In each small joint of a child's exoskeleton a servo is pushed into its holder from the front; this part shuts it in and ties the holder's two walls together there. Take the joint's axis as x, with z up and zero at the joint's centre. The recess for it runs from 10.4 to 14 mm in front of the axis: an upright strip, x −9 to 7 and z −26 to 38.7, and a band from there out to x = 28, z −19 to 18. At the strip's top a 45° lip overhangs by 2.4 mm. Holes of 3.4 mm run through the 35 mm deep holder at x = 3 and 23.5, z = −15.5. A bearing at x = 41.5 loads the outer wall with up to 175 N, shared with the holder's back. Anything that stands proud of the recess must stay within 36 mm of the axis, where a fork sweeps past. Twenty are made a year.

Twenty a year are printed in PETG, flat on the inner face, which gives a smooth side toward the servo and needs no support.

The plate is 3.6 mm thick and fills the recess flush. It follows both the upright strip and the band, because the band is what reaches the bearing's wall and ties it to the strip. Its top edge has a 2.4 mm bevel and slides up under the lip, with about 0.3 mm of play. So the top needs no screws, and two M3 bolts through the holder, one in each wall, hold the foot.

Over the strip I add a rib 1.6 mm high, from z = −9 to 28. Its farthest corner lies √(28² + 15.6²) = 32 mm from the axis, inside the fork's 36. Its edges are bevelled by 1.2 mm. The lower corners of the strip are cut off by 4 mm.

The part in FreeCAD (millimetres):

```python
"""Servo cover. Closes the cradle and ties the idler wall to the spine; its top slides under the holder's lip."""

import FreeCAD as App
import Part
from FreeCAD import Vector

M3_HOLE = 3.4
JOINT_HALF = 14  # half the depth of the fork, and from the axis to the holder's front
SEAT_X = -9
SPINE_X = 7
WALL_X = 28
POCKET_HALF = 10.4
HOLDER_TIP = -26
BAND_LOW = -19
BAND_HIGH = 18
COVER_TOP, COVER_BOLT_Z, COVER_BOLT_X = 36, -15.5, (3, 23.5)
COVER_LIP, COVER_RIB, COVER_RIB_Z = 2.4, 1.6, (-9, 28)
Y = Vector(0, 1, 0)


def bore(at, way, d, depth):
    """A hole from a face that looks along way."""
    return Part.makeCylinder(d / 2, depth, at, -way)


def block(xs, ys, zs):
    """A box between two values on each axis."""
    size = [abs(b - a) for a, b in (xs, ys, zs)]
    return Part.makeBox(*size, Vector(min(xs), min(ys), min(zs)))


def profile(y, points):
    points = [Vector(x, y, z) for x, z in points]
    return Part.Face(Part.makePolygon(points + points[:1]))


cover = profile(-POCKET_HALF, [(SEAT_X + 4, HOLDER_TIP), (SPINE_X - 4, HOLDER_TIP), (SPINE_X, HOLDER_TIP + 4), (SPINE_X, BAND_LOW), (WALL_X, BAND_LOW), (WALL_X, BAND_HIGH - 5),
                               (WALL_X - 5, BAND_HIGH), (SPINE_X, BAND_HIGH), (SPINE_X, COVER_TOP + COVER_LIP), (SEAT_X, COVER_TOP + COVER_LIP), (SEAT_X, HOLDER_TIP + 4)]).extrude(Y * (POCKET_HALF - JOINT_HALF))
lip = [e for e in cover.Edges
       if abs(e.CenterOfMass.y + JOINT_HALF) < 1e-4 and abs(e.CenterOfMass.z - COVER_TOP - COVER_LIP) < 1e-4]
cover = cover.makeChamfer(COVER_LIP, lip)

cover = cover.fuse(block((SEAT_X, SPINE_X), (-JOINT_HALF - COVER_RIB, -JOINT_HALF), COVER_RIB_Z)).removeSplitter()
rib = [e for e in cover.Edges if abs(e.CenterOfMass.y + JOINT_HALF + COVER_RIB) < 1e-4]
cover = cover.makeChamfer(1.2, rib)

for x in COVER_BOLT_X:
    cover = cover.cut(bore(Vector(x, -JOINT_HALF, COVER_BOLT_Z), -Y, M3_HOLE, JOINT_HALF))

result = cover
Part.show(result)
```
